To lock the straight knee of a trial prosthetic leg, this part rises out of a vertical 10 mm bore, 32.5 mm deep, until its top stands 11 mm above the bore's mouth; the knee link's tail then presses on it from behind with up to 4 kN, over the top 9 mm, on a face that starts 3.2 mm behind the bore's axis and slopes 5° outward going down. It moves down 12 mm and turns 30° to park, pushed up by a spring of 7.4 mm outside diameter with 4 to 7 N. A handle with an M4 thread and a 5 mm shoulder enters at right angles to that load, 15 mm below the top, its shoulder 4 mm from the axis, and an M3 screw from below, 4 to 9 mm deep in the part, ends the rise. Ten a year, lightly greased.

The load acts about 6.5 mm above the bore's mouth, so the part is a short, stout cantilever: 4 kN × 6.5 mm = 26 Nm. At the mouth the slightly flattened 10 mm section has a modulus of about 87 mm³, which gives 300 MPa. Quenched and tempered 42CrMo4 takes that, with enough in hand for the handle's cross thread 4 mm lower; mild steel would yield.

It is turned to 9.94 mm, to slide in its bore, and 30 mm long. Raised, 19 mm of it remain guided, and parked it still ends inside the bore.

The wedge face is milled at 5°, to match the tail. Friction holds at such an angle, so load on the knee doesn't push the part down. About 60 mm² bear, at some 67 MPa.

A 6 mm spot face gives the handle's shoulder a flat seat, with an M4 thread right through behind it. The M3 thread in the lower end is 10 mm deep, enough for the screw's whole range.

The model, in build123d:

```python
"""Lock rod."""

from build123d import *

SLIDE_PLAY = 0.06
WEDGE_X = 6.7
WEDGE_ANGLE = 5
ROD_AT = (3.5, 7.8)
ROD_D = 10
ROD_L = 30
TIE_D = 3
TIE_THREAD_L = 10
HANDLE_BELOW = 15
HANDLE_THREAD = 4
HANDLE_NECK_D = 5
SMALL_EDGE = 0.3


def facing(origin, way):
    return Plane(origin, z_dir=way)


HANDLE_SEAT, HANDLE_SEAT_D = ROD_D / 2 - 1, HANDLE_NECK_D + 1  # spot face on the lock rod
WEDGE = Plane(Pos(WEDGE_X - ROD_AT[0], 0, 0) * Rot(0, 90 - WEDGE_ANGLE, 0))  # the flat on the lock rod
DOWN = (Align.CENTER, Align.CENTER, Align.MAX)


def bore(planes, d, depth):
    """Holes that go into the piece from the given planes."""
    with Locations(*planes):
        Cylinder(d / 2, depth, align=DOWN, mode=Mode.SUBTRACT)


def plunger(d, length):
    """A chamfered pin that hangs from z = 0, with the play that it slides with."""
    with BuildPart() as part:
        Cylinder((d - SLIDE_PLAY) / 2, length, align=DOWN)
        chamfer(part.edges().filter_by(GeomType.CIRCLE), SMALL_EDGE)
    return part.part


with BuildPart() as rod:
    add(plunger(ROD_D, ROD_L))
    split(bisect_by=WEDGE, keep=Keep.BOTTOM)
    spot = facing((0, HANDLE_SEAT, -HANDLE_BELOW), (0, 1, 0))
    bore([spot.offset(1)], HANDLE_SEAT_D, 1)
    bore([spot], HANDLE_THREAD, ROD_D)
    bore([facing((0, 0, -ROD_L), (0, 0, -1))], TIE_D, TIE_THREAD_L)

result = rod.part
```
